- Job: close an air duct below a flat deck, so that all the air from a front window passes a fan and then a finned heat sink.
- Datum: centre of the sink's top face, which touches the deck's underside; y to the rear.
- Sink: 80 wide, 106 long, 68 deep, fins along y. M3 threads in its flanks at y = ±30, 8.5 below the top.
- Window: 78 wide, 49 high, its middle 41.5 below the deck, in a panel whose rear face is at y = -197.8.
- The fan hangs from the deck on its own bracket, between window and sink. The duct must fit closely round the bracket's plate, 79.4 wide and reaching 68.7 below the deck, or air slips back round the fan.
- Two plugs, 7 x 10, hang 4 mm through the deck at x = ±41, y = -138.
- Four gas tubes pass down at (±30, -183) and (±16, -191), and the fan's leads at (0, -97), all in grommets for 6.5 mm holes.
- 12 L/s of room air, with slight suction before the fan and slight pressure behind it. Circuit boards begin 73 below the deck.
- 200 a year.

The deck already forms the top, so the duct needs only two sides and a floor: one U, laser-cut and folded from 1 mm 5052. The load is only the air's slight suction and pressure.

Inside it is 80 wide, and its sides lie on the sink's flanks, where four M3 screws hold it. The floor's inner face is 1 mm below the fins, which keeps the bends' inside radius of 1 mm off the sink's corners. Outside, the floor is 70 below the deck, 3 above the boards. Round the fan bracket's plate the duct leaves 0.3 at either side and below: the cover still goes on over it, and little air gets back through so narrow a slit.

It is 250.5 long. It starts 0.3 behind the window's panel and ends flush with the fins, so air can't leave before it has passed their whole length. The sides also stop 0.3 short of the deck, so that the screws and not the edges set its place.

Notches in the upper edges, 14 long and reaching 6 below the deck, clear the two plugs. Five 6.5 mm holes in the floor take the grommets.

CAD program (CadQuery, mm):

```python
"""Sink cover. With the deck it makes a duct from the front window through the fan and the whole length of the fins."""

import cadquery as cq

SIDES = (-1, 1)
CLEAR = {3: 3.4, 4: 4.5, 5: 5.5}
SKIN = 1.2
WALL = 2
RECESS = 35
PANEL_Y = RECESS + SKIN
DECK_UNIONS = [(30 * k, 53, 0) for k in (-1, 0, 1)]
DECK_GROMMETS = [(16 * s, 45, 0) for s in SIDES]
DECK_PLUGS = [(41 * s, 98, 0) for s in SIDES]
BOX_Y = 236
SINK_W = 80
SINK_L = 106
SINK_H = 68
SINK_BASE = 12
SINK_COVER_T = 1
SINK_COVER_SCREWS = [(30 * e, 3.5 - SINK_BASE) for e in SIDES]
DUCT_GAP = 0.3
SINK_FAN, SINK_FAN_T = (0, 158, -39), 38
DUCT_WAY = 6.5  # grommets in the duct's floor, for four gas tubes and the fan's leads
DUCT_WAYS = [*DECK_UNIONS[::2], *DECK_GROMMETS, (0, SINK_FAN[1] - SINK_FAN_T / 2, 0)]

half, low = SINK_W / 2, -SINK_H - SINK_COVER_T
front = PANEL_Y + WALL + DUCT_GAP - BOX_Y
length = SINK_L / 2 - front


def trough(w, bottom, r):
    """A block over the whole length, up to the gap under the deck, with rounded lower edges."""
    return (
        cq.Workplane("XY", origin=(0, front, bottom))
        .box(w, length, -DUCT_GAP - bottom, centered=(True, False, False))
        .edges("|Y and <Z")
        .fillet(r)
    )


# Folded sheet: the inside radius is one thickness
cover = trough(SINK_W + 2 * SINK_COVER_T, low - SINK_COVER_T, 2 * SINK_COVER_T).cut(
    trough(SINK_W, low, SINK_COVER_T)
)

screws = (
    cq.Workplane("YZ")
    .pushPoints(SINK_COVER_SCREWS)
    .circle(CLEAR[3] / 2)
    .extrude(half + 9, both=True)
)
windows = (
    cq.Workplane("XY", origin=(0, -BOX_Y, 0))
    .pushPoints(DECK_PLUGS)
    .box(18, 14, 12)
    .edges("|X")
    .fillet(2)
)
ways = (
    cq.Workplane("XY", origin=(0, -BOX_Y, low))
    .pushPoints(DUCT_WAYS)
    .circle(DUCT_WAY / 2)
    .extrude(9, both=True)
)

result = cover.cut(screws).cut(windows).cut(ways)
```
